Behind a window in the front of a printing machine's hood sits the panel that the operator reads and presses. It also carries the control board.

Datum: centre of the window; x to the right, y up.
- Window: 204 x 146 mm. M3 studs point inwards from its frame at x ±107, y ±60.
- Room behind the frame: 227 mm wide, 80 mm up and down.
- Display: bezel 54 x 28 mm, stuck on; body 45.6 x 21.6 mm, reaching 9 mm back.
- Keypad 68 x 54 mm and start key 42 x 26 mm, both stuck on, with flat tails 20 and 10 mm wide and 3 mm thick.
- Board: 170 x 80 mm, centred, with M3 holes at x -79, -12 and 79, y ±34. It must clear the display, and plugs are pushed on from behind.
- 24 V; inky fingers.
- 300 a year.

Everything hangs on one flat plate, so the controls can be built and tested on the bench and then nutted on the studs. DC01 sheet, 1.52 mm thick, is stiff enough for the keys and ductile enough for clinched standoffs. It is laser-cut and powder-coated.

At 225 x 158 mm the plate laps the window by 10.5 mm at the sides, where the studs are, and by 6 mm above and below. It keeps 1 mm from the hood on each side.

The display goes on the left and the keypad on the right, with the start key below it by itself. Each has only the cutout it needs: 46 x 22 mm for the display's body, and slots of 22 x 6 and 12 x 6 mm for the tails. All three stay clear of the six 4.2 mm standoff holes. The middle pair of standoffs backs the board when a plug is pushed on.

CAD program (CadQuery, mm):

```python
"""Control panel. The brief's y is Z here; Y points into the hood, from 0 at the panel's front face."""

import cadquery as cq

THIN = 1.52
HOOD_HALF = 115
HEAD_HALF = HOOD_HALF - THIN
WINDOW, FACE_STUDS = (204, 146), [(x, z) for x in (-107, 107) for z in (-60, 60)]
DISPLAY_AT, KEYPAD_AT, START_AT = (-47, 10), (31, -2), (30, -44)
BOARD_HOLES = [(x, y) for x in (-79, -12, 79) for y in (-34, 34)]
CLEAR = {3: 3.4, 4: 4.5, 5: 5.5, 6: 6.6, 8: 9, 10: 11, 14: 15}


def plate(at, w, h, r):
    """A plate of the panel's thickness with rounded corners; w and h are half sizes."""
    return (
        cq.Workplane("XZ")
        .center(*at)
        .rect(2 * w, 2 * h)
        .extrude(-THIN)
        .edges("|Y")
        .fillet(r)
    )


panel = (
    plate((0, 0), HEAD_HALF - 1, WINDOW[1] / 2 + 6, 2)
    .pushPoints(FACE_STUDS)
    .hole(CLEAR[3])
    .pushPoints(BOARD_HOLES)
    .hole(4.2)
)
for at, w, h in ((DISPLAY_AT, 23, 11), (KEYPAD_AT, 11, 3), (START_AT, 6, 3)):
    panel = panel.cut(plate(at, w, h, 0.5))

result = panel
```
